- This is the front half of a toy robot's right arm, which a child swings 90° forward and back.
- Datum: the shoulder axis; x runs outward from the body, z up. The seam with the back half is the plane through the axis.
- Body: its wall fills x -3.85 to -0.2, with a 12.3 mm hole, bevelled 0.45 mm at its inner edge and widened to 13.7 mm from x -1.55 outward. Inside, a radius of 11 mm is free. Stop ribs stand in front and behind, tops 3 mm below the axis, starting 8.8 mm out.
- A rubber ring, 12 mm inside and 1 mm thick, sits at x -1.
- Back half: pins 1.9 mm across and 2.5 mm long at (x, z) = (10.5, 9), (11, -27) and (8, -45.5).
- A badge-shaped lens, about 14 × 12 mm, sits at x 9.7, z 1, 12.7 mm ahead of the axis, on a 2 mm peg.
- Loads: 90 N outward at the shoulder or at the hand, 47 mm down; 0.45 N m of twist.
- 100,000 a year.

The sideways pull at the hand governs: 90 × 47 = 4,230 N mm at the neck. With the back half cemented on, the neck is a tube, 12 mm outside and 7 mm inside, with a section modulus of 150 mm³. That gives 29 MPa with the pull added; ABS yields at about 40. The neck is rounded into the flange and bevelled into the shoulder, and a 1 mm web ties the upper arm into the shoulder.

Inside the body an 18 mm flange, 3 mm thick, stops the arm from pulling out. This half's share of a lug stands 10.5 mm above the axis, with its corner 10.9 mm from it, and lands on the front stop rib when the arm is fully back.

I part the mould on the seam, so the half peg, ribs and three 2 mm sockets all open toward it. Walls are 1.3 mm, and 3 mm behind the neck. The pins need sockets only 3 mm deep, but then a solid 4 mm post would run from each into the front wall; a solid elbow would be about 4 mm thick at its round end. Both would leave sink marks outside, so I hollow the elbow to a 1.3 mm wall and core the sockets on below the pins, with 0.6° of draft. The middle socket is 9.5 mm deep and the lowest 6 mm, which leaves 1.2 to 1.8 mm of wall, plus the low relief. The top one lies under the shoulder's slope, where a flat end 8 mm deep would leave up to 2.7 mm. Its core pin is keyed against turning and its end follows the slope, 7.9 to 9.8 mm deep, which leaves 1.3 mm. The elbow pad, three bars and thumb are low relief facing forward, and release the other way. A flat, rimmed seat with a 2.2 mm hole takes the lens.

CAD program (build123d, mm):

```python
"""Right arm front. Drawn as a left arm with x outward, then mirrored: in the solid, outward is -x. The front faces -y."""

import math
from bisect import bisect
from functools import cache
from itertools import accumulate
from build123d import *

FRONT = -1
RIGHT = -1
WALL = 1.3
RIB = 1
DRAFT = 0.6
LEAN = 2.5  # draft of the sculpted walls at the seam
PLAY = 0.1  # a side, between mouldings
LEGS = [(1, 38, 34.2, 4.8, 35, 5, 3, 0), (11.5, 38, 34.2, 4.8, 35, 5, 3, 0), (13.6, 37.3, 33.6, 4.7, 34.4, 5, 3.1, 0),
        (14.9, 35.7, 32.3, 4.3, 33.4, 5, 3.5, 0.3), (16.4, 34.9, 31.7, 3.8, 33, 4.8, 4, 1.6), (19, 34.5, 31.4, 3.3, 32.8, 4.6, 6, 5.5),
        (20.6, 33.5, 30.5, 3.1, 32.3, 4.5, 5.8, 6), (21.9, 31.9, 29.3, 2.9, 31.5, 4.4, 4.8, 6), (24, 30.6, 28.2, 2.8, 31, 4.2, 4.2, 5.6),
        (32, 28.8, 25, 2.8, 30, 3.6, 3, 3.6), (42, 27, 21.8, 2.7, 28, 3.2, 1.5, 1), (51, 24.2, 19, 2.5, 23.5, 2.8), (60, 19, 14, 2.4, 17, 2.4)]
HIPS = [(39, 28, 24.4, 2.7, 5, 2), (46, 26.4, 22.2, 2.7, 5, 2), (57, 22, 17, 2.5, 5, 2)]
TORSO = [(43, 15, 12, 2.3, 13, 2.3), (49, 20.5, 18.5, 2.3, 18.5, 2.4), (56, 24, 23.6, 2.3, 22, 2.5), (64, 26.8, 26.2, 2.3, 24, 2.6),
         (73, 28.5, 26.4, 2.3, 24.6, 2.6), (82, 29.1, 25.2, 2.6, 24.4, 2.7), (90, 29.1, 23.3, 2.8, 23.3, 2.8), (96, 28.6, 20, 2.8, 20.6, 2.8),
         (101, 26.8, 14.5, 2.6, 16, 2.6), (105, 22, 9, 2.4, 10, 2.4), (108, 12, 5, 2, 6, 2)]
HEAD = [(97, 13, 10, 2, 10, 2), (102, 15.8, 14, 2, 13, 2), (107, 19.8, 19.8, 2.1, 17.5, 2), (112, 23.6, 24.8, 2.2, 22, 2),
        (118, 26.4, 27.4, 2.3, 25.6, 2), (125, 28.1, 28.4, 2.3, 28.2, 2), (133, 28.6, 28.3, 2.3, 29.2, 2), (141, 27.8, 27, 2.2, 28.2, 2),
        (148, 25.7, 24.2, 2.1, 26, 2), (154, 21.6, 19.8, 2, 21.6, 2), (159, 14.8, 13, 2, 14.6, 2), (161.6, 7, 6, 2, 6.8, 2)]
VALLEY_WIDTH = 10
ARM = [(-53, 2.8, 2.8, 2.4, 2.8, 2.4, 0, 0, 6.6), (-51, 5.4, 6.4, 2.6, 5.6, 2.6, 0, 0, 6.9), (-47, 6.9, 7.8, 2.8, 7, 2.8, 0, 0, 7.8),
       (-43, 6.7, 7.2, 2.5, 6.8, 2.5, 0, 0, 8.6), (-40.5, 6.8, 7, 2.3, 6.8, 2.3, 0, 0, 9), (-37.5, 8.4, 9.2, 2.3, 8.8, 2.3, 0, 0, 9.4),
       (-30, 9.9, 11, 2.4, 10.5, 2.4, 0, 0, 10.4), (-23, 10.4, 11.4, 2.4, 11, 2.4, 0, 0, 10.9), (-19.5, 9.9, 10.4, 2.3, 10.2, 2.3, 0, 0, 11),
       (-17, 8, 7.8, 2.1, 7.8, 2.1, 0, 0, 10.6), (-14, 7, 7, 2, 7, 2, 0, 0, 10), (-6, 7, 7, 2, 7, 2, 0, 0, 10)]
SHOULDER_X = 30
SHOULDER_Z = 88
SHOULDER = [(0, 2.5, 0), (0.4, 11.6, 2), (9.5, 14.7, 12), (20.2, 11.2, 8), (22.4, 2.5, 0)]
ELBOW, ELBOW_Z = [(12, 7.5, 0), (21.2, 6, 2.5), (22, 1.5, 0)], -21
ELBOW_PAD, ARM_BARS, ARM_RELIEF_X = (-19.6, 7.5, 4), (-23.6, -26.6, -29.6), 9
THUMB, FINGER_GAPS = (4.6, -47.5, 4.2, 7.5), (7.9, 10.2)
BADGE = [(0, 6.3), (4.8, 5.5), (6.8, 2.2), (4.8, -3.4), (0, -6)]  # half of the shoulder lens
BADGE_X, BADGE_Z, BADGE_SEAT = 9.7, 1, 12.7
PEG_D = 2
PIVOT_NECK, PIVOT_BORE, PIVOT_FLANGE_D, PIVOT_FLANGE_T, PIVOT_X = 12, 7, 18, 3, 26
LUG_R = 10.5
LUG_WIDTH = 6
PIVOT_WALL = 3
PIVOT_ROOT = 0.6
ARM_RIB = (10, -13, 20)  # x, z and length of the rib under the shoulder
ARM_WEB = (15.4, -1, 32)  # x, z and height of the web that ties the upper arm into the shoulder
ARM_PINS, PIN_D, PIN_LENGTH = [(10.5, 9), (11, -27), (8, -45.5)], 2, 3
SOCKET_DEPTHS = (10, 9.5, 6)  # in the order of the pins; the shoulder's wall cuts the first one short


def slope(degrees):
    return math.tan(math.radians(degrees))


def eased(rows, step):
    """Rows at even steps, on curves that pass through the given ones without overshoot."""
    rows = [(*row, 0, 0, 0)[:9] for row in rows]
    spans = [math.hypot(b[0] - a[0], max(abs(b[i] - a[i]) for i in (1, 2, 4)), b[7] - a[7]) for a, b in zip(rows, rows[1:])]
    rates = [[(v - u) / h for u, v in zip(a, b)] for a, b, h in zip(rows, rows[1:], spans)]
    inner = ([min((p + q) / 2, 3 * p, 3 * q, key=abs) * (p * q > 0) for p, q in zip(a, b)] for a, b in zip(rates, rates[1:]))
    slopes, run, count = [rates[0], *inner, rates[-1]], [0, *accumulate(spans)], round(sum(spans) / step)
    for i in range(count + 1):
        k = min(bisect(run, s := run[-1] * i / count), len(spans)) - 1
        t, h = (s - run[k]) / spans[k], spans[k]
        yield [(1 - t) ** 2 * ((1 + 2 * t) * a + t * h * p) + t * t * ((3 - 2 * t) * b + (t - 1) * h * q)
               for a, b, p, q in zip(rows[k], rows[k + 1], slopes[k], slopes[k + 1])]


def half_section(row, side, past, count):
    """Evenly spaced points round the front or back of a row, from seam to seam and a little past it."""
    z, half, *depths, valley, rise, middle = (*row, 0, 0, 0)[:9]
    depth, full = depths[:2] if side == FRONT else depths[2:]
    quarter = [(half + slope(LEAN) * past, -past, z)]
    for k in range(91):
        c, s = math.cos(math.radians(k)), math.sin(math.radians(k))
        r = (c ** full + s ** full) ** (-1 / full)
        x = (half - slope(LEAN) * depth * r * s) * r * c
        dip = math.exp(-(x / VALLEY_WIDTH) ** 2) * (side == FRONT)
        quarter.append((x, depth * r * s - valley * dip, z + rise * dip))
    run, points = [0, *accumulate(map(math.dist, quarter, quarter[1:]))], []
    for i in range(count + 1):
        k = min(bisect(run, s := run[-1] * i / count), len(run) - 1) - 1
        points.append([a + (b - a) * (s - run[k]) / (run[k + 1] - run[k]) for a, b in zip(quarter[k], quarter[k + 1])])
    return [Vector(middle + way * x, side * y, z) for way, some in ((1, points), (-1, points[-2::-1])) for x, y, z in some]


def tangents(points):
    return [points[min(k + 1, len(points) - 1)] - points[max(k - 1, 0)] for k in range(len(points))]


def row_step(rows):
    return 3 if rows in (TORSO, HEAD, HIPS) else 1


def hull(rows, side, grow=0):
    """The front or back half of a sculpted body, lofted through its rows; grow offsets its surface."""
    past, count = 2 + len(rows) / 10 + rows[0][1] / 100, 16 if rows is LEGS else 10
    net = [half_section(row, side, past, count) for row in eased(rows, row_step(rows))]
    upward, wires = list(zip(*map(tangents, zip(*net)))), []
    for line, ups in zip(net, upward):
        moves = [along.cross(up).normalized() * side * grow for along, up in zip(tangents(line), ups)]
        if line is net[0] or line is net[-1]:
            moves = [Vector(move.X, move.Y, moves[0].Z) for move in moves]
        moves[0].Y = moves[-1].Y = 0
        points = [point + move for point, move in zip(line, moves)]
        wires.append(Wire([Edge.make_spline(points, parameters=list(range(len(points)))), Edge.make_line(points[-1], points[0])]))
    return Solid.make_loft(wires)


def barrel(corners, z, side, grow=0):
    """A round body about an axis along x at height z."""
    with BuildPart() as body:
        with BuildSketch(Plane.XY.offset(z)) as profile:
            Polygon(*[(x, -r) for x, r, _ in corners], *[(x, r) for x, r, _ in corners[::-1]], align=None)
            for x, r, radius in corners:
                if radius:
                    fillet([v for v in profile.vertices() if math.dist((v.X, abs(v.Y)), (x, r)) < 0.01], radius)
            if grow:
                offset(amount=grow)
            Rectangle(200, 100, align=(Align.CENTER, Align.MAX if side == FRONT else Align.MIN), mode=Mode.SUBTRACT)
        revolve(axis=Axis((0, 0, z), (1, 0, 0)))
    return body.part


def facing(y):
    """The sketch plane at y, seen from the front: its x and y are the toy's x and z."""
    return Plane.XZ.offset(-y)


def prism(sketch, start, end, taper=0):
    """An outline seen from the front, drawn along y from start to end."""
    solids = [Solid.extrude_taper(facing(start) * face, (0, end - start, 0), taper) if taper else
              Solid.extrude(facing(start) * face, (0, end - start, 0)) for face in sketch.faces()]
    return Part(solids)


def post(x, z, d, start, end, taper=0):
    """A round post along y, d across at start; a positive taper widens it toward its end."""
    place, length = Plane((x, start, z), x_dir=(0.6, 0, 0.8), z_dir=(0, end - start, 0)), abs(end - start)
    return Solid.make_cone(d / 2, d / 2 + length * slope(taper), length, place) if taper else Solid.make_cylinder(d / 2, length, place)


def block(x, z, width, height, start, end, taper=DRAFT, corner=0):
    """A rib or pad along y, of the given size at start; a positive taper widens it toward its end."""
    with BuildPart() as pad:
        with BuildSketch(Plane((x, start, z), x_dir=(1, 0, 0), z_dir=(0, end - start, 0))):
            RectangleRounded(width, height, corner) if corner else Rectangle(width, height)
        extrude(amount=abs(end - start), taper=-taper)
    return pad.part


def oblong(x, z, width, height, corner):
    with BuildSketch() as outline:
        with Locations((x, z)):
            RectangleRounded(width, height, corner)
    return outline.sketch


def badge_outline(size=1):
    """The shoulder lens: a rounded shield."""
    with BuildSketch() as outline:
        with BuildLine():
            Spline(*[(x * size, z * size) for x, z in BADGE], tangents=((1, 0), (-1, 0)), tangent_scalars=(1, 1))
            mirror(about=Plane.YZ)
        make_face()
    return outline.face()


def beyond_seam(side):
    return Solid.make_box(130, 40, 230, Plane((-65, 0 if side == FRONT else -40, -30)))


@cache
def arm_outside(side):
    """Half of the left arm, with its half of the pivot."""
    inner = PIVOT_X - SHOULDER_X
    pivot = [(inner - PIVOT_FLANGE_T - 2 * PLAY, PIVOT_BORE / 4, 0), (inner - PIVOT_FLANGE_T, PIVOT_FLANGE_D / 2, 0), (inner, PIVOT_FLANGE_D / 2, 0),
             (inner + 0.05, PIVOT_NECK / 2, PIVOT_ROOT + 0.2), (-PIVOT_ROOT, PIVOT_NECK / 2, 0), (1, PIVOT_NECK / 2 + PIVOT_ROOT + 1, 0)]
    with BuildPart() as arm:
        add(hull(ARM, side))
        add(barrel(SHOULDER, 0, side))
        add(barrel(ELBOW, ELBOW_Z, side))
        add(barrel(pivot, 0, side))
        add(block(inner - PIVOT_FLANGE_T / 2, LUG_R - 2.5, PIVOT_FLANGE_T - PLAY, 5, -side, side * LUG_WIDTH / 2, -DRAFT))
        for x in FINGER_GAPS:
            add(prism(oblong(x, -48.2, 1, 6, 0.45), side * 2, side * 12) - hull(ARM, side, -0.35), mode=Mode.SUBTRACT)
        if side == FRONT:
            raised = hull(ARM, side, 0.7)
            add(prism(oblong(ARM_RELIEF_X, *ELBOW_PAD, 1.8), -4, -16) & hull(ARM, side, 1.1))
            add([prism(oblong(ARM_RELIEF_X, z, 6.5, 1.6, 0.7), -4, -16) & raised for z in ARM_BARS])
            add(prism(oblong(*THUMB, 2), -2, -16) & raised)
            add(prism(Pos(BADGE_X, BADGE_Z) * badge_outline(1.13), -BADGE_SEAT + 2.8, -BADGE_SEAT - 0.5))
            add(prism(Pos(BADGE_X, BADGE_Z) * badge_outline(1.015), -BADGE_SEAT, -20), mode=Mode.SUBTRACT)
            add(post(BADGE_X, BADGE_Z, PEG_D + 2 * PLAY, -BADGE_SEAT + 3, -20), mode=Mode.SUBTRACT)
    return arm.part


@cache
def arm_inside(side):
    """The hollow of an arm half, with sockets in front and pins behind"""
    with BuildPart() as space:
        add(hull(ARM, side, -WALL))
        add(barrel(SHOULDER, 0, side, -WALL))
        add(barrel(ELBOW, ELBOW_Z, side, -WALL))
        add(block(0, 0, 2 * PIVOT_WALL, 28, -side * 0.3, side * 16), mode=Mode.SUBTRACT)
        add(block(*ARM_RIB, RIB, -side * 0.2, side * 16), mode=Mode.SUBTRACT)
        add(block(*ARM_WEB[:2], RIB, ARM_WEB[2], -side * 0.25, side * 16), mode=Mode.SUBTRACT)
        if side == FRONT:
            add(post(BADGE_X, BADGE_Z, 18, WALL - BADGE_SEAT, -20), mode=Mode.SUBTRACT)
        add(barrel([(PIVOT_X - SHOULDER_X - PIVOT_FLANGE_T - 1, PIVOT_BORE / 2, 0), (4, PIVOT_BORE / 2, 0)], 0, side))
        add([post(x, z, PIN_D + (2 if side == FRONT else 0.8), side * 0.1, side * 16, DRAFT) for x, z in ARM_PINS], mode=Mode.SUBTRACT)
        add(beyond_seam(side).moved(Pos(0, 0, -SHOULDER_Z)))
        if side == FRONT:
            add([post(x, z, PIN_D, 0.5, -PIN_LENGTH) for x, z in ARM_PINS])
            # Below the pins the sockets are cored on, so that no solid post marks the outside; the top one ends along the shoulder's wall
            top, *lower = [post(x, z, PIN_D, -PIN_LENGTH, -depth, -DRAFT) for (x, z), depth in zip(ARM_PINS, SOCKET_DEPTHS)]
            add([top & barrel(SHOULDER, 0, side, -WALL), *lower])
        else:
            add([post(x, z, PIN_D - PLAY, 1, 0.5 - PIN_LENGTH) for x, z in ARM_PINS], mode=Mode.SUBTRACT)
    return space.part


side = FRONT
hand = RIGHT

with BuildPart() as half:
    add(arm_outside(side))
    add(arm_inside(side), mode=Mode.SUBTRACT)
    if hand == RIGHT:
        mirror(about=Plane.YZ, mode=Mode.REPLACE)

result = half.part
```
